Design the lid for a motor controller on a drone's arm. The datum is the tops of two threaded posts (M2.5) that stand on the circuit board at x = -34.5, y = -11 and x = 34.5, y = 11; z is up.

The tray below is centred between the posts, its length along x, and has an outside of 81 x 33 mm with 4 mm corners. Its rim is at z = -1 and carries a foam gasket 1.5 mm thick. The gasket must be squeezed to 1 mm, the same on every unit. Inside, keep free a strip 14 mm wide along the middle: to z = 13 from x = -29 to -7, and to z = 10 from there to x = 30. Propeller blades sweep past above z = 20.

The board carries 44 V and 29 A at peak, so the lid must not feed a fire. IP54, sun and rain, 1,200 a year.

The shape is a stepped hood with sloping sides, which suits injection moulding at 1,200 a year. The material is flame-rated polycarbonate, because of the power beneath it. It must be a black, UV-stabilised grade, since plain polycarbonate turns brittle in the sun.

Two corners step down to 2 mm thick ears that rest on the posts. The screws therefore pull the lid against metal, and the 1 mm left over the rim sets the gasket's squeeze however hard they are tightened. Their holes lie inside the gasket's line, where plain screws would let water through to the board and miss IP54. The screws are therefore M2.5 x 6 cap screws, bought with a sealing coat under the head: the 4.5 mm heads press it onto the flat ears all round the 2.9 mm holes. A skirt reaches 2.5 mm down and laps the tray's outside by 1.5 mm, with up to 0.2 mm of play, so rain running down does not meet the gasket directly.

The walls are nominally 1.2 mm thick. They thin to 1.0 mm at the foot of the end slopes, so the polycarbonate's flame rating must hold at that thickness, and reach 2.3 mm round the rim where the skirt steps out, which may leave a slight sink mark. The roof follows the tall parts, with 15 mm at its highest over the inboard strip and 12.2 mm further out, clear of the blades. All sides lean inward, so the lid leaves the mould without slides.

The model, in build123d:

```python
"""Controller cover."""

import math
from functools import cache
from build123d import *

CLEAR = {2.5: 2.9, 3: 3.4, 4: 4.5}
TRAY_HALF = 40.5
TRAY_SIDE = 16.5
ESC_SCREWS = [(-34.5, -11), (34.5, 11)]
COVER_WALL, COVER_LAP, COVER_EAR = 1.2, 2.5, 2
UP = (Align.CENTER, Align.CENTER, Align.MIN)


def outline(corners):
    """A face through corners (x, y) or (x, y, radius)."""
    runs = []
    for before, here, after in zip([corners[-1], *corners], corners, [*corners[1:], corners[0]]):
        p = Vector(*here[:2])
        a, b = (Vector(*before[:2]) - p).normalized(), (Vector(*after[:2]) - p).normalized()
        r, half = here[2] if len(here) > 2 else 0, math.radians(a.get_angle(b)) / 2
        runs.append((p + a * (r / math.tan(half)), p + (a + b).normalized() * (r / math.sin(half) - r), p + b * (r / math.tan(half))) if r else (p,))
    edges = []
    for run, following in zip(runs, [*runs[1:], runs[0]]):
        if len(run) > 1:
            edges.append(Edge.make_three_point_arc(*run))
        if (following[0] - run[-1]).length > 1e-6:
            edges.append(Edge.make_line(run[-1], following[0]))
    face = Face(Wire(edges))
    return face if face.normal_at().Z > 0 else -face


def rounded(x0, x1, y0, y1, r):
    return outline([(x0, y0, r), (x1, y0, r), (x1, y1, r), (x0, y1, r)])


def holes(points, way, d, depth, mode=Mode.SUBTRACT):
    with Locations(*[Plane(p, z_dir=way) for p in points]):
        Cylinder(d / 2, depth, align=UP, mode=mode)


def at_z(points, z):
    return [(x, y, z) for x, y in points]


@cache
def make_controller_cover():
    x, y, w = TRAY_HALF + 0.1, TRAY_SIDE + 0.1, COVER_WALL

    def hood(levels, mode=Mode.ADD):
        loft([Pos(0, 0, z) * rounded(x0, x1, -half, half, r) for z, x0, x1, half, r in levels], ruled=True, mode=mode)

    def corners(low, wall):
        """The two corners that step down to the screws."""
        (x0, y0), r = ESC_SCREWS[1], 3 + wall
        step = Solid.make_loft([Pos(0, 0, z) * rounded(x0 - r - d, 2 * x, y0 - r - d, 2 * y, r + d).outer_wire() for z, d in ((low, 0), (16, 0.5))], ruled=True)
        return [step, step.rotate(Axis.Z, 180)]

    with BuildPart() as room:
        hood([(0, -x + w, x - w, y - w, 2.8), (4, -x + w + 0.1, x - w - 0.1, y - w - 0.1, 2.8), (11.5 - w, -33.2, 33.2, 10.8, 2)])
        hood([(9.5, -32.8, -2.9, 10.4, 2), (15 - w, -29.8, -6.7, 7.7, 1.2)])
        hood([(9.9, -8, 31, 7.8, 1.5), (12.2 - w, -8, 30, 7, 1.5)])
        add(corners(0, w), mode=Mode.SUBTRACT)
    with BuildPart() as cover:
        hood([(-COVER_LAP, -x - 1.2, x + 1.2, y + 1.2, 5.3), (0.8, -x - 1.1, x + 1.1, y + 1.1, 5.1), (4, -x - 0.1, x + 0.1, y + 0.1, 4.1), (11.5, -34, 34, 11.5, 3)])
        hood([(11, -34, -2, 11.3, 3), (15, -30.5, -6, 8.5, 2)])
        hood([(11, -6, 32, 8.5, 2), (12.2, -6, 30.5, 7.5, 2)])
        hood([(-COVER_LAP, -x - 0.1, x + 0.1, y + 0.1, 4.2), (0, -x, x, y, 4.1)], Mode.SUBTRACT)
        add([room.part, *corners(COVER_EAR, 0)], mode=Mode.SUBTRACT)  # the screws
        holes(at_z(ESC_SCREWS, 0), (0, 0, 1), CLEAR[2.5], COVER_EAR)  # sealed by the coat under the screws' heads
    return cover.part


result = make_controller_cover()
```
